Please design the base of a countertop pizza oven. It closes the body from below and holds a layer of mineral wool.

Datum: centre of the underside, y towards the rear.
- Legs: four M20 studs pass through at x ±222.5, y −197 and +356. Inside, two steel bars, 40 × 6 mm, lie across the studs and carry the weight.
- Body skins: they stand inside the base and measure 506 × 805 mm outside.
- Oven floor: its underside lies on the base's rim, 38.8 mm up.
- Fixing: four 4.2 mm tapping screws enter from the sides at y 236 and 376, 29 mm up, pass through the skins and bite in the floor's side flanges behind them.

Oven and food weigh up to 125 kg. The base is wiped with wet cloths and meets grease. We need 1,500 a year.

The base has to be washable, fit closely round the skins and give the floor a level rim. It does not have to carry the weight in bending, because the bars do that.

- **Material:** 304 stainless, 1.2 mm, for grease and wet cloths.
- **Shape:** one sheet, laser cut and folded up on all four sides into a pan of 509 × 808 mm. Inside it measures 506.6 × 805.6 mm, which leaves 0.3 mm round the skins. The screws draw the thin sides together.
- **Height:** 38.8 mm on every side, so the floor's underside meets the rim.
- **Stud holes:** 21 mm, 0.5 mm clear all round an M20 stud, so that the bars and not the thin sheet place the legs.
- **Side holes:** 4.5 mm, clear of the screws' threads, which must bite only in the floor's flanges.

The model, in CadQuery:

```python
"""Bottom tray."""

import cadquery as cq

T = 1.2
CLEAR = 4.5
WIDTH = 509
DEPTH = 808
LEG_H, LEG_X, LEG_YS = 117, 222.5, (207, 760)
LEG_THREAD = 20
MID, TUNNEL = 326, 338  # the tunnel's middle and clear height
FLOOR_Z = MID - TUNNEL / 2
SKIN_Z = 136  # the skins' lower edge, inside the bottom tray
BOTH = (-1, 1)

LEGS = [(s * LEG_X, y - DEPTH / 2) for y in LEG_YS for s in BOTH]
TRAY_SCREWS = [(y - DEPTH / 2, SKIN_Z + 10 - LEG_H) for y in (640, 780)]


def fold(plane, span, b, depth):
    """A folded strip, drawn on the plane and extruded over the span."""
    return (
        cq.Workplane(plane)
        .moveTo(-b, depth)
        .lineTo(-b, 2 * T)
        .tangentArcPoint((-b + 2 * T, 0), relative=False)
        .lineTo(b - 2 * T, 0)
        .tangentArcPoint((b, 2 * T), relative=False)
        .lineTo(b, depth)
        .lineTo(b - T, depth)
        .lineTo(b - T, 2 * T)
        .tangentArcPoint((b - 2 * T, T), relative=False)
        .lineTo(-b + 2 * T, T)
        .tangentArcPoint((-b + T, 2 * T), relative=False)
        .lineTo(-b + T, depth)
        .close()
        .extrude(span / 2, both=True)
    )


def pan(length, width, depth):
    """A sheet on z = 0, folded up on four sides, with closed corners."""
    body = cq.Workplane("XY")
    for plane, a, b in (("YZ", length, width / 2), ("XZ", width, length / 2)):
        walls = (
            cq.Workplane(plane)
            .pushPoints([(s * (b - T / 2), depth / 2 + T) for s in BOTH])
            .rect(T, depth - 2 * T)
            .extrude((a - 2 * T - 0.3) / 2, both=True)
        )
        strip = fold(plane, a - 4 * T, b, depth).union(walls)
        body = body.union(strip) if body.solids().size() else strip
    return body


leg_holes = cq.Workplane("XY").pushPoints(LEGS).circle((LEG_THREAD + 1) / 2).extrude(12, both=True)
screw_holes = cq.Workplane("YZ").pushPoints(TRAY_SCREWS).circle(CLEAR / 2).extrude(WIDTH, both=True)

tray = pan(WIDTH, DEPTH, FLOOR_Z - T - LEG_H).cut(leg_holes).cut(screw_holes)

result = tray
```
